- Carries the upper run of a short conveyor belt between its two drums, with a crate of up to 50 kg standing on it.
- Belt: laced, 450 wide, 3 thick, top at 700 mm above the floor.
- Drums: 100 mm in diameter, axes 795 mm apart at 647 mm above the floor. The belt's lower run passes under them, its inner face at 597.
- Side plates: inner faces 476 mm apart, upper edges at 690 mm. The bed also has to tie them together.
- Nut plates for the drums' bearings: 8 thick, on the side plates' inner faces, from 620 to 674 mm above the floor. They reach 80 mm from the drums' axes toward the bed, and the tail drum's slide up to 8 mm further with it.
- Crate: 600 long, 400 wide.
- Damp hall, hosed daily. 40 a year.

The belt needs a smooth table level with the drums' tops, at 697 mm. A sheet folded down along both edges gives that table and two flanges to weld to the side plates, so one piece supports the belt and ties the frame. Rollers would cost more and collect dirt.

It is 3 mm stainless 304, laser-cut and folded. The channel is 476 mm wide and 615 long, and its ends stop 40 mm short of the drums. That leaves 10 mm to the nut plates, and 2 mm at the tail drum when it is slid fully in. The flanges are 50 mm deep, so they stay 50 mm above the belt's lower run. The bends' outer radius of 7 mm ends at 690 mm, just where the side plates begin.

The belt runs onto one of the ends, where a square edge would scrape it and could catch the lacing. So the upper edge of both ends is ground to a radius of 2 mm, across the whole blank, before the sheet is folded.

With 490 N spread over the crate's 400 mm of the width and the edges taken as hinged, the sheet carries about 37 MPa and sags 2.9 mm. The welded flanges hold the edges, so the real sag is less.

CAD program (build123d, mm):

```python
"""Conveyor bed. The table's upper face is y = 0, 697 mm above the floor, and +y points down; z runs along the belt, with the drums' axes at z = 1670 and 2465."""

import math
from functools import cache
from build123d import *

UP = Location()
BEND_RADIUS = {2: 2, 3: 4, 4: 6, 5: 8, 8: 12}  # sheet thickness: inside radius
GUARD_SHEET = 3
DRUMS = (1670, 2465)
CONVEYOR_INSIDE = 238
END_ROUND = 2  # of the ends' upper edges, so that the belt and its lacing run on smoothly


def outline(points):
    """A face with corners (x, y), or (x, y, radius) where they are rounded."""
    spots, marks = [Vector(*p[:2]) for p in points], []
    for k, (point, here) in enumerate(zip(points, spots)):
        if len(point) == 2:
            marks.append((here, here, None))
            continue
        back, ahead = (spots[k - 1] - here).normalized(), (spots[(k + 1) % len(spots)] - here).normalized()
        half = math.radians(back.get_angle(ahead)) / 2
        reach, crown = point[2] / math.tan(half), point[2] / math.sin(half) - point[2]
        marks.append((here + back * reach, here + ahead * reach, here + (back + ahead).normalized() * crown))
    edges = []
    for (start, end, crown), following in zip(marks, marks[1:] + marks[:1]):
        if crown is not None:
            edges.append(Edge.make_three_point_arc(start, crown, end))
        if (following[0] - end).length > 1e-6:
            edges.append(Edge.make_line(end, following[0]))
    return Face(Wire(edges))


def inset(points, wall):
    """The outline of a hollow, for corners that run counter-clockwise."""
    spots, out = [Vector(*p[:2]) for p in points], []
    for k, (point, here) in enumerate(zip(points, spots)):
        a, b = (here - spots[k - 1]).normalized(), (spots[(k + 1) % len(spots)] - here).normalized()
        shift = Vector(-a.Y - b.Y, a.X + b.X) * (wall / (1 + a.dot(b)))
        out.append((here.X + shift.X, here.Y + shift.Y, *(max(r - math.copysign(1, a.cross(b).Z) * wall, 1) for r in point[2:])))
    return out


def slab(points, z0, z1, at=UP, mode=Mode.ADD, draft=0, edge=0):
    """An outline extruded from z0 to z1; it narrows toward z1 by the draft, and its edge there is rounded."""
    start = Pos(0, 0, z0) * outline(points)
    if draft:
        end = Pos(0, 0, z1) * outline(inset(points, abs(z1 - z0) * math.tan(math.radians(draft))))
        solid = Solid.make_loft([start.outer_wire(), end.outer_wire()], ruled=True)
    else:
        solid = Solid.extrude(start, (0, 0, z1 - z0))
    if edge:
        solid = solid.fillet(edge, [e for e in solid.edges() if abs(e.center().Z - z1) < 1e-3])
    add([place * solid for place in several(at)], mode=mode)


def several(at):
    return at if isinstance(at, list) else [at]


def fold(line, thickness, z0, z1, at=UP):
    """Folded sheet. The line is one face of its section, and the metal lies to its left; a third number is a rolled radius."""
    spots = [Vector(*p[:2]) for p in line]
    ways = [(b - a).normalized() for a, b in zip(spots, spots[1:])]
    near, far = [], []
    for k, (point, here) in enumerate(zip(line, spots)):
        a, b = ways[max(k - 1, 0)], ways[min(k, len(ways) - 1)]
        other = here + Vector(-a.Y - b.Y, a.X + b.X) * (thickness / (1 + a.dot(b)))
        inner = point[2] if len(point) > 2 else BEND_RADIUS[thickness]
        radii = ((), ()) if k in (0, len(ways)) else ((inner + thickness,), (inner,)) if a.cross(b).Z > 0 else ((inner,), (inner + thickness,))
        near.append((here.X, here.Y, *radii[0]))
        far.append((other.X, other.Y, *radii[1]))
    slab(near + far[::-1], z0, z1, at)


def channel(width, depth, thickness, z0, z1, at=UP):
    """A folded channel with its back on y = 0, open toward +y."""
    fold([(-width / 2, depth), (-width / 2, 0), (width / 2, 0), (width / 2, depth)], thickness, z0, z1, at)


@cache
def make_conveyor_bed():
    with BuildPart() as part:
        channel(2 * CONVEYOR_INSIDE, 50, GUARD_SHEET, DRUMS[0] + 90, DRUMS[1] - 90)
        fillet(part.faces().sort_by(Axis.Y)[0].edges().filter_by(Axis.X), END_ROUND)  # it runs on round the bends, as it is ground on the flat blank
    return part.part


result = make_conveyor_bed()
```
